A shoulder motor is bolted against the inside of an 8 mm cast aluminium wall. Four M5 screws come from the outside, on a 90 mm circle at 45° to the sides of a square recess. Each is tightened to about 8 kN. The wall's holes are slots, 5.5 mm wide and 8.5 mm long, so that the motor can slide ±1.5 mm to tighten its belt. The 8.5 mm screw heads would crush the edges of those slots. We need a part that prevents this and moves with the motor.

The recess is 78 mm square with 6.5 mm corner radii, centred on the motor. In its middle the wall has an opening 70.2 mm wide for the motor's pilot. The pulley is already on the shaft when your part goes on, and its flanges are 51 mm across. The belt's edge runs 10 mm above the wall and crosses one of the screw heads, which are 5 mm high. Quantity: 300 a year.

Over a slot, a screw head bears on only about 16 mm² of aluminium: 8,000 / 16 = 500 MPa, which would crush it. A steel plate with round holes gives the head a full ring to bear on. If the load spreads at 45° through 3 mm, the wall sees less than 100 MPa.

Thickness is limited from above. With 3 mm of plate and 5 mm of head, 2 mm remain under the belt. A 5 mm plate would let the belt touch the head that it crosses.

The plate is 74 mm square, which leaves 2 mm all round in the recess for the 1.5 mm slide. Its 62 mm hole passes over the 51 mm pulley, so the pulley can stay on the shaft. The four holes are 5.5 mm. It is laser cut from S235 sheet and zinc plated.

CAD program (build123d, mm):

```python
"""J2 clamp plate. Slides with the J2 motor and spreads its screws' load over the slots in the casting."""

import math
from collections import namedtuple
from build123d import *

CENTRE = (0, 0)
CLEAR = {2.5: 2.9, 3: 3.4, 4: 4.5, 5: 5.5, 6: 6.6}
Motor = namedtuple("Motor", "side corner stator brake encoder cap pilot pilot_h pcd m shaft out belt_at")
MOTOR_600 = Motor(80, 104, 62, 32, 20, 56, 70, 3, 90, 5, 14, 35, 25.5)


def polar(radius, angle, centre=CENTRE):
    return centre[0] + radius * math.cos(math.radians(angle)), centre[1] + radius * math.sin(math.radians(angle))


def circle_of(pcd, count, centre=CENTRE, start=None):
    """A bolt circle; it straddles the axes unless a start is given."""
    return [polar(pcd / 2, (180 / count if start is None else start) + 360 * k / count, centre) for k in range(count)]


J2_CLAMP = 74
J2_CLAMP_THICK = 3


def oblong(at, width, height, radius=0, turn=0):
    with BuildSketch() as outline:
        with Locations(at):
            if radius:
                RectangleRounded(width, height, radius, rotation=turn)
            else:
                Rectangle(width, height, rotation=turn)
    return outline.face()


outline = oblong(CENTRE, J2_CLAMP, J2_CLAMP, 5)
thick = J2_CLAMP_THICK
holes = [([CENTRE], 62), (circle_of(MOTOR_600.pcd, 4), CLEAR[5])]
slots = ()

with BuildPart() as piece:
    with BuildSketch():
        add(outline)
        for points, d in holes:
            with Locations(points):
                Circle(d / 2, mode=Mode.SUBTRACT)
        for slot in slots:
            add(slot, mode=Mode.SUBTRACT)
    extrude(amount=thick)

result = piece.part
```
